A hand-pushed sliding door stops on rubber buffers, two at each end, and this part holds one buffer on the door's frame. The frame is steel tube with a 5 mm wall. From its inner face, the edge that the buffer strikes lies 30 to 55 mm out, and the column's surface is 55 mm out. The buffer is 30 mm across and 40 mm long, with an M6 stud 12 mm long, and takes 15 J over 28 mm. The frame tube is 40 mm wide, and the door must come off for service. Eighty a year.

If the force rises evenly, the buffer peaks at 2 × 15 / 0.028 = 1070 N. An angle takes that well: one leg lies on the frame, the other stands up behind the buffer.

I saw 60 mm lengths from 50 × 50 × 6 mm steel angle, saw the foot down to 40 mm, as 50 × 40 × 6 is not a standard size, then drill and tap them. The buffer's thread is 35 mm above the frame. The buffer then covers 20 to 50 mm, meets 20 mm of the striking edge and clears the column by 5 mm. Centred on the edge, it would rub.

The middle of that contact is 40 mm above the frame, 34 mm above the foot, so the upright leg bends with 1070 × 34 / (60 × 6² / 6) = 101 MPa. Two M6 screws hold the foot. They sit on either side of the buffer, where a key reaches past it, so the foot needs no extra length. Zinc plating protects the cut ends.

The model, in FreeCAD:

```python
"""Door angle, at its place on the machine: its foot lies on the frame's inner face at y = -1755, and its upright leg points to +Y."""

import FreeCAD as App
import Part
from FreeCAD import Vector


def both(size):
    return (-size, size)


X, Z = Vector(1, 0, 0), Vector(0, 0, 1)
CLEAR = {3: 3.4, 4: 4.5, 5: 5.5, 6: 6.6, 8: 9, 10: 11, 12: 13.5, 20: 22}  # ISO 273 medium
GUIDE_20 = {"high": 30}
COLUMN_Y = 1490
COLUMN = (520, 420)
DOOR_X = 3790
DOOR_Z = 1360
DOOR_PAD = (80, 25)
DOOR_PAD_XS = (320, 720)
COLUMN_OUT = COLUMN_Y + COLUMN[1] / 2
DOOR_Y = -(COLUMN_OUT + DOOR_PAD[1] + GUIDE_20["high"])
DOOR_STOP, DOOR_STOP_Y, DOOR_STOP_ZS = (30, 40), 35, both(450)  # two buffers at each end strike the pads head on
DOOR_ANGLE, DOOR_ANGLE_WIDTH, DOOR_ANGLE_HOLES = (40, 50, 6), 60, [(21, y) for y in both(21)]
DOOR_STOP_X = DOOR_PAD_XS[1] + DOOR_PAD[0] / 2 + DOOR_STOP[1]


def drill(shape, points, way, d, depth):
    return shape.cut([Part.makeCylinder(d / 2, depth, Vector(*p), way) for p in points])


def angle_bar(size, length):
    """An angle along Y with its heel on the origin, and its legs toward +x and +z."""
    reach, high, t = size
    points = [(0, 0), (reach, 0), (reach, t), (t, t), (t, high), (0, high), (0, 0)]
    section = Part.makePolygon([Vector(x, -length / 2, z) for x, z in points])
    return Part.Face(section).extrude(Vector(0, length, 0))


def make_door_angle():
    part = angle_bar(DOOR_ANGLE, DOOR_ANGLE_WIDTH)
    part = drill(part, [(x, y, 0) for x, y in DOOR_ANGLE_HOLES], Z, CLEAR[6], DOOR_ANGLE[2])
    return drill(part, [(0, 0, DOOR_STOP_Y)], X, 6, DOOR_ANGLE[2])


DOOR_SITE = Vector(DOOR_X, DOOR_Y, DOOR_Z)
DOOR_ANGLE_AT = Vector(-(DOOR_STOP_X + DOOR_ANGLE[2]), 0, DOOR_STOP_ZS[0])
place = App.Placement(DOOR_SITE + DOOR_ANGLE_AT, App.Rotation(X, -90))

result = make_door_angle().transformed(place.toMatrix())
Part.show(result)
```
